Inside a rover's tilting sensor head, one part carries every unit and keeps them aligned. Coordinates are (across, forward) from the middle of the tilt axis.

- Two cameras hang below: M3 at (±8, 58) and (0, 47), counted across from 73.5 left and right.
- Scanner hangs below: four M3 on a 40 mm square around (0, 31).
- Tilt servo stands on top: M2.5 at 49 and 69 across, 25 and -3 forward. Its output grips a fixed pin, which decides where the whole assembly sits.
- Lamp board: upright across the front at 73, two M2 screws at ±14.5.
- Head shell: M3 posts at (±44, 63) and (±37, -9).
- Heat sink's tongue, from below: M3 at (±15, -9). About 12 W must reach it.
- Tilt torque 3.1 Nm at stall.
- The shell is 197 mm wide inside.
- Five a year.

Cameras, scanner and servo can bolt to the two sides of one plane, so a flat plate does the job. I laser cut it from 4.76 mm 6061, drill the holes in a jig and anodise it. Aluminium also carries the heat of scanner, cameras and servo to the sink.

The thickness comes from the lamp board. Its M2 screws go into the plate's front edge, and 4.76 mm leaves about 1.4 mm on each side of the thread. That saves a bracket.

The plate is 176 mm wide at the cameras. Behind them it narrows to what the scanner and the servo need. A 26 x 56 mm window above the scanner takes out about 18 g.

The fixed pin decides the position, so the holes for the shell's posts and the heat sink are 4 mm for M3 screws. The plate can shift by 0.5 mm until the servo sits freely on the pin, and is then tightened. The units' own holes are normal clearance holes.

The part in build123d (millimetres):

```python
"""Camera bar.

Origin in the middle of the rover's front axle, x to the rover's left, y backward, z up.
The middle of the tilt axis is at (0, -55, 250), so a place that is f forward of it has y = -55 - f.
"""

from collections import namedtuple
from functools import cache
from build123d import *

EYE_Z = 213.5
EYE_X = 73.5
SCANNER_Y = -86
CAMERA_W = 29
BAR_Z, BAR_T, BAR_FRONT, BAR_REAR, BAR_W = EYE_Z + CAMERA_W / 2, 4.76, -128, -39, 176
BAR_POSTS, BAR_FLOAT_D = [(-44, -118), (44, -118), (-37, -46), (37, -46)], 4  # the bar floats on its screws until the drive pin has placed it
SINK_SCREWS = [(-15, -46), (15, -46)]
CAMERA_SCREWS = [(-8, -113), (8, -113), (0, -102)]
SCANNER_SCREWS = [(x, SCANNER_Y + y) for x in (-20, 20) for y in (-20, 20)]
SERVO_X = (41, 76.5)
SERVO_SCREWS = [(x, y) for x in (49, 69) for y in (-80, -52)]
LAMP_SCREW_X = 14.5
PITCH = {2: 0.4, 2.5: 0.45, 3: 0.5, 4: 0.7, 5: 0.8, 12: 1, 16: 1}
CLEAR = {2: 2.4, 2.5: 2.9, 3: 3.4, 4: 4.5, 5: 5.5}
UP = (0, 0, 1)
DOWN = (0, 0, -1)
BACK = (0, 1, 0)
BASE = (Align.CENTER, Align.CENTER, Align.MIN)
CUT = Mode.SUBTRACT
Bore = namedtuple("Bore", "at along d depth kind sink", defaults=("drill", 0))


def drill(bores):
    """Cuts a list of holes into the part being built."""
    for at, along, d, depth, kind, sink in bores:
        with Locations(Plane(at, z_dir=along)):
            Cylinder(d / 2, depth, align=BASE, mode=CUT)
            if kind == "tap":
                Cylinder((d - PITCH[d]) / 2, depth + 3 * PITCH[d], align=BASE, mode=CUT)
            if sink:
                Cone(sink / 2, d / 2, (sink - d) / 2, align=BASE, mode=CUT)


BAR_TOP = BAR_Z + BAR_T
CAMERA_BOLTS = [(s * EYE_X + x, y) for s in (-1, 1) for x, y in CAMERA_SCREWS]
BAR_BORES = [*[Bore((x, y, BAR_TOP), DOWN, CLEAR[3], BAR_T) for x, y in CAMERA_BOLTS + SCANNER_SCREWS],
             *[Bore((x, y, BAR_TOP), DOWN, BAR_FLOAT_D, BAR_T) for x, y in BAR_POSTS + SINK_SCREWS],
             *[Bore((x, y, BAR_TOP), DOWN, CLEAR[2.5], BAR_T) for x, y in SERVO_SCREWS],
             *[Bore((x, BAR_FRONT, BAR_Z + BAR_T / 2), BACK, 2, 5.5, "tap") for x in (-LAMP_SCREW_X, LAMP_SCREW_X)]]


def bar_outline():
    with BuildSketch() as sketch:
        half = BAR_W / 2
        Polygon((-half, BAR_FRONT), (half, BAR_FRONT), (half, -94), (SERVO_X[1], -94), (SERVO_X[1], BAR_REAR), (-45, BAR_REAR), (-45, -94), (-half, -94), align=None)
        fillet(sketch.vertices(), 4)
        with Locations((0, SCANNER_Y)):
            RectangleRounded(26, 56, 6, mode=CUT)
    return sketch.sketch


@cache
def make_camera_bar():
    with BuildPart() as part:
        extrude(Pos(0, 0, BAR_Z) * bar_outline(), BAR_T, dir=UP)
        drill(BAR_BORES)
    return part.part


result = make_camera_bar()
```
